An underwater gripper of about 165 g needs a handle with at least 150 mm free for a gloved hand. Measured from its lower end, the handle stands in a socket 53 mm deep, bored for 9.5 mm. A 3 mm pin crosses it at 15 mm. A soft supply hose, 6 mm outside, comes down inside it and turns out sideways at 20.5 mm, square to the pin, on a barbed elbow. That elbow is already in the hose when the hose is threaded up from below. A cap covers the top 8 mm. It is used in salt water, and we need 20 a year.

Stock aluminium tube, 9.5 mm with a 1 mm wall, fits the socket and leaves a 7.5 mm bore, so the 6 mm hose slides through. Sawn to 250 mm it keeps 189 mm bare between socket and cap. Held out level, 2 N at 200 mm bends it with 400 N mm; on a section modulus of 51 mm³ that is 8 N/mm², very little for 6061-T6.

The elbow can't pass a closed window with its hose on, so I mill a slot 6.5 mm wide, open at the lower end, up one side only. It ends at 23.75 mm, well inside the socket, so the tube is whole where it bends. The pin gets a 3.1 mm cross hole. Black anodising protects the tube against salt water.

The part in CadQuery (millimetres):

```python
"""Pole."""

import cadquery as cq

WINDOW_H = 20.5
POLE_D, POLE_WALL = 9.5, 1
POLE_L = 250  # leaves 189 of bare tube for the operator's hand
POLE_SLOT = 6.5  # lets the elbow in from below
PIN_L = 16
PIN_H = 15
PIN_HOLE = 3.1

slot = (
    cq.Workplane("YZ")
    .slot2D(2 * WINDOW_H + POLE_SLOT, POLE_SLOT, 90)
    .extrude(-POLE_D)
)
pin_hole = (
    cq.Workplane("XZ", origin=(0, 0, PIN_H))
    .circle(PIN_HOLE / 2)
    .extrude(PIN_L / 2, both=True)
)
pole = (
    cq.Workplane("XY")
    .circle(POLE_D / 2)
    .circle(POLE_D / 2 - POLE_WALL)
    .extrude(POLE_L)
    .cut(slot)
    .cut(pin_hole)
)

result = pole
```
